The user of a burette turns a wheel on either side of its head to fill it, then to let out single drops.

- One drop is 1.6° of turn, and should be at least half a millimetre at the fingertips.
- Normal torque is 0.17 N m, and the fingers should feel no more than 15 N. A forced wheel sees 1.5 N m.
- Each wheel is built round a brass hub, 12 mm across and 15.5 mm long, knurled to carry the torque and tapped through the wheel after moulding. The hub's inner end lies 0.8 mm from the housing, and the wheel may come no closer.
- A set screw, M3, enters the hub from the side, 5 mm from that end, and must be reachable with a hexagon key.
- The axle's end should not show.
- Gloved or wet hands, reagent splashes.
- The same part serves left and right; 4,000 a year.

The drop sets the size. At 21 mm radius, 1.6° is 0.6 mm of rim, and 0.17 N m needs 8 N.

I mould the wheel in ASA, with the brass hub placed in the mould. A solid wheel 18 mm long would sink and cool slowly, so it is a cup: a rim 3 mm thick, a boss round the hub, and a 2.5 mm web on the outside. The web also covers the axle's end. Rim and boss have about 1° of draft.

Ten shallow flutes, 0.9 mm deep, give wet fingers a hold and leave 2.1 mm of rim behind them. They start 3 mm from the inner edge, so that edge stays a plain ring.

The set screw lies behind rim and boss. A 3.4 mm hole, drilled through both after moulding, lets screw and key pass. The wheel is the same on both sides, so one mould serves for all.

The part in OpenSCAD (millimetres):

```openscad
// Handwheel.

$fn = 96;

DRAFT = 1;
WALL = 2.5;
WHEEL_R = 21;
WHEEL_L = 18;
WHEEL_BOSS_R = 9;
HUB_R = 6;
HUB_L = WHEEL_L - WALL;
WHEEL_SCREW_D = 3;
WHEEL_SCREW_Z = 5;
FLUTES = 10;
FLUTE_R = 5;
FLUTE_DEPTH = 0.9;
FLUTE_START = 3;

screw_hole = true;

lean = WHEEL_L * tan(DRAFT);

function unit(v) = v / norm(v);

// The arc of radius r that rounds corner p between its neighbours a and b.
function arc(a, p, b, r, steps = 12) =
    let (
        u = unit(a - p),
        v = unit(b - p),
        half = acos(u * v) / 2,
        centre = p + unit(u + v) * r / sin(half),
        from = p + u * r / tan(half) - centre,
        start = atan2(from[1], from[0]),
        sweep = sign(cross(v, u)) * (180 - 2 * half)
    )
    [for (i = [0 : steps])
        let (angle = start + sweep * i / steps)
        centre + r * [cos(angle), sin(angle)]];

// A half section through z from [r, z] points; a third number rounds that corner.
module section(points) {
    n = len(points);
    xy = [for (p = points) [p[0], p[1]]];
    polygon([
        for (i = [0 : n - 1])
            each len(points[i]) == 3
                ? arc(xy[(i + n - 1) % n], xy[i], xy[(i + 1) % n], points[i][2])
                : [xy[i]]
    ]);
}

// A boss or hole that widens from its tip.
module post(d, length, draft) {
    cylinder(r1 = d / 2, r2 = d / 2 + length * tan(draft), h = length);
}

difference() {
    rotate_extrude()
        section([
            [0, HUB_L],
            [HUB_R, HUB_L],
            [HUB_R, 0],
            [WHEEL_BOSS_R - lean, 0],
            [WHEEL_BOSS_R, HUB_L, 0.8],
            [WHEEL_R - 3 - lean, HUB_L, 1],
            [WHEEL_R - 3, 0],
            [WHEEL_R, 0],
            [WHEEL_R - lean, WHEEL_L, 1],
            [0, WHEEL_L]
        ]);

    for (i = [0 : FLUTES - 1])
        rotate([0, 0, (i + 0.5) * 360 / FLUTES])
            translate([WHEEL_R - FLUTE_DEPTH + FLUTE_R, 0, FLUTE_START])
                post(2 * FLUTE_R, WHEEL_L, DRAFT);

    if (screw_hole)
        translate([-WHEEL_R, 0, WHEEL_SCREW_Z])
            rotate([0, 90, 0])
                cylinder(d = WHEEL_SCREW_D + 0.4, h = WHEEL_R);
}
```
